A mopping robot's removable bin has a water tank at its rear. The part wanted closes that tank for good. Datum: floor under the robot's middle; x right, y forward, z up, in mm.

- ABS tank rim at z 64, 2 wide; outside it spans x -88 to 88, from y -118 back to a radius of 171, with a bay for the latch in the middle rear, x -14 to 14 and from y -148 back. The rim runs round the bay, which stays open above behind y -161.4 for a finger.
- Stopper: silicone, neck 14.6, gripping up to 2.2 of wall, at (-52, -142).
- Vent membrane, 10 across, at (45, -142).
- Latch: its 12 x 4 nose rises through at y -154; a spring presses its body up against this part with 3 N.
- Dust lid: swings about x at y -124.5, z 67.2, on 2 mm pins; its arms fill x 62.7 to 67.7 on both sides, and it needs a stop when open. Shut, its plate starts at y -118.1 and has its top at z 67.5.
- The robot's outer shell begins at z 70 above the rear edge.
- No leaks in any position; 100,000 a year.

A permanent, tight joint between two ABS parts is best welded, which needs no seal or screws. The lid is therefore an ABS moulding with a 0.4 mm energy director along the middle of the rim. A tongue 1.5 mm deep drops inside the tank's wall with 0.1 mm to spare and locates the lid before welding.

The plate is 2 mm thick, which suits the stopper's grip. It has a 14 mm filler hole, a 1.5 mm vent hole under the membrane and a window for the latch's nose. The plate beside that window stops the latch.

Lugs at x 68 to 72 take the hinge pins, pressed in from outside, and pockets beside them clear the lid's arms. A low rib behind the hinge stops the opened lid. At the rear edge a wall rises to z 69.6 and closes the view up to the shell, leaving a 0.4 mm gap.

The model, in CadQuery:

```python
"""Tank lid."""

import math
import cadquery as cq

DRAFT, WALL = 0.6, 2
REAR_R = 171
SEAM = 70
WELD_BEAD = 0.4
TANK_HALF = 88
BIN_STEP = -118
BIN_TOP = 64
TANK_LID_Y = -118.4
LID_HINGE = (-124.5, 67.2)
LID_ARM_X = (62.7, 67.7)
LID_LUG_X = (68, 72)
LID_STOP = (10, 2.4)
LATCH_Y = (-158.9, -148.6)
FILLER = (-52, -142)
BREATHER = (45, -142)


def spread(height, draft=DRAFT):
    """How far a drafted wall leans over a height."""
    return abs(height) * math.tan(math.radians(draft))


def block(x0, x1, y0, y1, start, end, draft=0):
    """A block from start to end along Z, narrowing toward the end."""
    plane = cq.Plane(((x0 + x1) / 2, (y0 + y1) / 2, start), (1, 0, 0), (0, 0, end - start))
    return cq.Workplane(plane).rect(x1 - x0, y1 - y0).extrude(abs(end - start), taper=draft)


def turned(*points):
    """A closed (radius, z) profile revolved about Z."""
    return cq.Workplane("XZ").polyline(points).close().revolve(360, (0, 0, 0), (0, 1, 0))


def pair(body):
    """A body of the right side, and its mirror image."""
    return body.union(body.mirror("YZ"))


def water_room(inset, start, end, draft=0):
    """The tank's inside from start to end, narrowing toward the end."""
    wall, lean = WALL + inset, spread(end - start, draft)
    r = REAR_R - 0.2 - wall
    latch = block(
        -14 - wall - lean, 14 + wall + lean, -175 - lean, LATCH_Y[1] + 0.6 + wall + lean, end, start, draft
    )
    return (
        block(wall - TANK_HALF, TANK_HALF - wall, -175, BIN_STEP - wall, start, end, draft)
        .intersect(turned((0, start), (r, start), (r - lean, end), (0, end)))
        .cut(latch)
    )


(y, z), l0, top, (a0, a1) = LID_HINGE, LATCH_Y[0], BIN_TOP + WALL, LID_ARM_X
rim = SEAM - 0.4
lean = spread(rim - BIN_TOP)

# plate with its rear rim, and the notch for the latch
body = (
    block(-TANK_HALF, TANK_HALF, -180, TANK_LID_Y, BIN_TOP, rim, DRAFT)
    .intersect(
        turned(
            (0, BIN_TOP),
            (REAR_R, BIN_TOP),
            (REAR_R - lean, rim),
            (REAR_R - WALL + lean, rim),
            (REAR_R - WALL + spread(WALL), top),
            (0, top),
        )
    )
    .cut(block(-14 - lean, 14 + lean, -180, l0 - 2.5 + lean, rim, BIN_TOP, DRAFT))
)

# stop of the open lid
body = body.union(block(-30, 30, y - LID_STOP[0] - 1.8, y - LID_STOP[0], top, z + LID_STOP[1], DRAFT))

# tongue of the welded seam, and pads that back the pockets for the arms
tongue = (
    water_room(0.1, BIN_TOP, BIN_TOP - 1.5)
    .cut(water_room(1.3, BIN_TOP, BIN_TOP - 1.5))
    .union(pair(block(a0 - 2, a1 + 2, y - 8, BIN_STEP - 2.5, BIN_TOP, BIN_TOP - 1.5)))
)
body = body.union(tongue)

# energy director, which melts into the bin's rim
director = water_room(-1.3, BIN_TOP, BIN_TOP - WELD_BEAD, 30).cut(
    water_room(-0.7 - spread(WELD_BEAD, 30), BIN_TOP - WELD_BEAD, BIN_TOP, 30)
)
body = body.union(director)

# hinge lugs, with draft from their foot
lug = (
    cq.Workplane("YZ", origin=(LID_LUG_X[0] - 1, 0, 0))
    .moveTo(y - 2.4, top)
    .lineTo(y + 2.4, top)
    .lineTo(y + 2.4, z)
    .threePointArc((y, z + 2.4), (y - 2.4, z))
    .close()
    .extrude(LID_LUG_X[1] - LID_LUG_X[0] + 2)
    .intersect(block(*LID_LUG_X, y - 5, y + 20, top, z + 3, DRAFT))
)
body = body.union(pair(lug))

# pockets for the arms
body = body.cut(pair(block(a0 - 0.3, a1 + 0.3, y - 6, y + 3, top, z - 2.7)))

# hinge holes, and the grooves that lead to them
groove = block(LID_LUG_X[1] - 0.1, TANK_HALF + 0.5, y - 1.5, y + 1.5, z - 1.6, z + 1.5)
hinge_hole = (
    cq.Workplane("YZ", origin=(LID_LUG_X[0], 0, 0))
    .center(y, z)
    .circle(1)
    .extrude(LID_LUG_X[1] - LID_LUG_X[0])
)
body = body.cut(pair(groove)).cut(pair(hinge_hole))

# filler, breather and latch openings
openings = cq.Workplane("XY", origin=(0, 0, BIN_TOP))
body = (
    body.cut(openings.pushPoints([FILLER]).circle(7).extrude(WALL))
    .cut(openings.pushPoints([BREATHER]).circle(0.75).extrude(WALL))
    .cut(block(-6.4, 6.4, l0 + 2.7, l0 + 7.1, BIN_TOP, top))
)

result = body
```
